The drain valve of an oil-filled transformer has an open outlet. The site is unattended, so a leaking valve, or one knocked open, must not empty the tank. Design a removable closure for the outlet.

- The outlet's face is 115 mm square. It has four M12 threads on a 110 mm circle, on the square's diagonals.
- A nitrile gasket of the same square outline, with a 54 mm hole, lies between. It must be squeezed evenly from 5 to 4 mm.
- With the valve open, oil presses on the closure at about 0.66 bar: 0.55 bar from the tank's relief valve, the rest from the height of the oil.
- Service staff take it off with a spanner to connect a hose, and put it back.
- Outdoors, -20 to +40 °C, with oil of up to 94 °C behind it.
- One per transformer, 200 a year.

The oil pushes with only 0.066 N/mm² x 2290 mm² = 150 N over the gasket's hole. The harder task is to press a whole square of rubber evenly with four bolts that stand 78 mm apart. So stiffness matters more than strength, and I use a flat plate 10 mm thick.

It copies the valve's face, 115 mm square, so the gasket is covered right to its edges. The corners have an 8 mm radius. Four 14 mm holes on the 110 mm circle give the M12 bolts 2 mm of play, so the plate goes on easily in any of its four positions.

There is no hole in the middle and no raised face: the gasket seals on the flat plate.

S235 is cheap and stiff enough, and paint protects it outdoors. Laser cutting makes outline and bolt holes in one pass, so no drilling or press tool is needed for 200 a year.

CAD program (CadQuery, mm):

```python
"""Drain blank."""

import cadquery as cq

DRAIN_FLANGE = (115, 110, 14)

thickness = 10

side, circle, hole = DRAIN_FLANGE

result = (
    cq.Workplane("XY")
    .rect(side, side)
    .extrude(thickness)
    .edges("|Z")
    .fillet(8)
    # bolt holes astride the centre lines
    .faces(">Z")
    .workplane(origin=(0, 0, thickness))
    .polarArray(circle / 2, 45, 360, 4)
    .hole(hole)
)
```
